Each axle of a push-along toy car joins two wooden wheels and turns with them in the wooden body. Measure from the car's middle plane.

- Body: a plain cross bore, 6.6 mm before lacquer and about 6.5 mm after, between flanks at 18 mm on either side.
- Washers: one each side, 6.4 mm bore, 1.6 mm thick.
- Wheels: blind bores 6.2 mm in diameter and 18 mm deep. The hubs' end faces must stand 20.5 mm out on each side, without a gauge at assembly.
- One wheel goes on first; the free end then passes through washers and body.
- Loads: 90 N in any direction on a wheel, with a lever of up to 33.4 mm to the axle's centre at the flank. The wheels must not come off or twist loose.
- Indoors, sometimes damp.

The yearly need is 6,000.

Let the axle set the spacing itself: if it bottoms in both wheels, its length is 2 x (20.5 + 18) = 77 mm, and the hubs land where they should.

I take 6 mm hard-drawn C45 wire. The worst pull gives 90 x 33.4 / 21.2 = 142 MPa at the flank, well within the steel's strength. Zinc plating guards against damp.

Epoxy holds the wheels. Two ring grooves, 5.2 mm across and 1.5 mm wide, lie 4 and 8 mm from each end and key the glue against pull. They sit inside the wheel, where the bending is smaller than at the flank. A fine straight knurl, drawn plain here, keys it against twist; at 6.25 mm over its crests it centres in the wheel and still passes washer and body. Chamfers of 0.5 mm help the ends find their bores.

Both ends are alike, so the axle goes in either way. Grooves and knurl are rolled, which wastes no steel and suits the quantity.

CAD program (FreeCAD, mm):

```python
"""Axle."""

import FreeCAD as App
import Part
from FreeCAD import Vector

AXLE_D, AXLE_L, AXLE_CHAMFER = 6, 77, 0.5
LOCK_D, LOCK_W, LOCKS_AT = 5.2, 1.5, (4, 8)  # ring grooves that key the epoxy, so far from each end
LOCKS_Z = [side * (AXLE_L / 2 - at) for side in (-1, 1) for at in LOCKS_AT]

# The knurled ends are drawn plain
axle = Part.makeCylinder(AXLE_D / 2, AXLE_L, Vector(0, 0, -AXLE_L / 2))
axle = axle.makeChamfer(AXLE_CHAMFER, [e for e in axle.Edges if isinstance(e.Curve, Part.Circle)])

locks = []
for z in LOCKS_Z:
    base = Vector(0, 0, z - LOCK_W / 2)
    outer = Part.makeCylinder(AXLE_D - LOCK_D / 2, LOCK_W, base)
    inner = Part.makeCylinder(LOCK_D / 2, LOCK_W, base)
    locks.append(outer.cut(inner))

result = axle.cut(locks)
Part.show(result)
```
